When a fitter tightens a tube nut on a plastic valve port, this piece tells the fingers that the joint is made up. Measure outward along the port from the face of a fixed 25 mm collar. First comes a groove, 19.8 mm in diameter and 1.5 mm wide, then a 20.8 mm land to 3 mm, sloping down to an M20 x 1.5 thread at 4 mm. The piece is pushed on over the thread and must not fall off. The nut's end face, 21 to about 23 mm in diameter, arrives at 4.5 mm. After the first heat cycle the nut must still be able to advance 0.5 mm. The port's axis is 16.5 mm above a panel, and the nut is 27.4 mm wide. Acid may weep here at up to 80 °C. 20,000 a year.

The signal is simple: a loose ring that stops turning. It has to spring over a land and survive weeping acid when hot. ETFE does both and moulds well.

The ring is 27.5 mm wide, level with the nut so that fingers find it, and clears the panel by 2.7 mm. It is 4 mm thick, with a 21.4 mm bore that runs 0.3 mm clear of the land.

Two catches, 20.1 mm apart and 1.2 mm thick, pass over the thread. The ring then springs oval by 0.7 mm to let them over the land, and they drop into the groove with 0.3 mm of play both ways. A full inner rim would have to stretch instead.

Four pips, 1.2 mm wide and 0.5 mm high, meet the nut at 4.5 mm and pinch the ring. Being small, they crush on retightening and give the nut its last 0.5 mm. The feel of this needs a test.

The part in FreeCAD (millimetres):

```python
"""Gauge ring."""

import math

import FreeCAD as App
import Part
from FreeCAD import Vector

PLAY = 0.3
LAND_D = 20.8
GAUGE_D = 27.5
GAUGE_T = 4
GAUGE_EDGE = 0.3
PIP_D, PIP_H, CATCH_AF, CATCH_T = 1.2, 0.5, 20.1, 1.2

bore = LAND_D + 2 * PLAY
ring = Part.makeCone(GAUGE_D / 2, (GAUGE_D - 0.1) / 2, GAUGE_T)
ring = ring.makeChamfer(GAUGE_EDGE, [e for e in ring.Edges if isinstance(e.Curve, Part.Circle)])
ring = ring.cut(Part.makeCone(bore / 2, (bore + 0.1) / 2, GAUGE_T))

# two catches; the ring springs oval to pass them over the land
catches = Part.makeCylinder(bore / 2 + 1, CATCH_T).cut(
    Part.makeBox(GAUGE_D, CATCH_AF, CATCH_T, Vector(-GAUGE_D / 2, -CATCH_AF / 2, 0))
)

# the nut is made up when it meets these pips; retightening crushes them
pip = Part.makeCone(
    PIP_D / 2,
    PIP_D / 2 - PIP_H * math.tan(math.radians(10)),
    PIP_H,
    Vector((bore + PIP_D + 0.2) / 2, 0, GAUGE_T),
)
pips = [pip.rotated(Vector(0, 0, 0), Vector(0, 0, 1), 45 + 90 * i) for i in range(4)]

result = ring.multiFuse(catches.Solids + pips).removeSplitter()
Part.show(result)
```
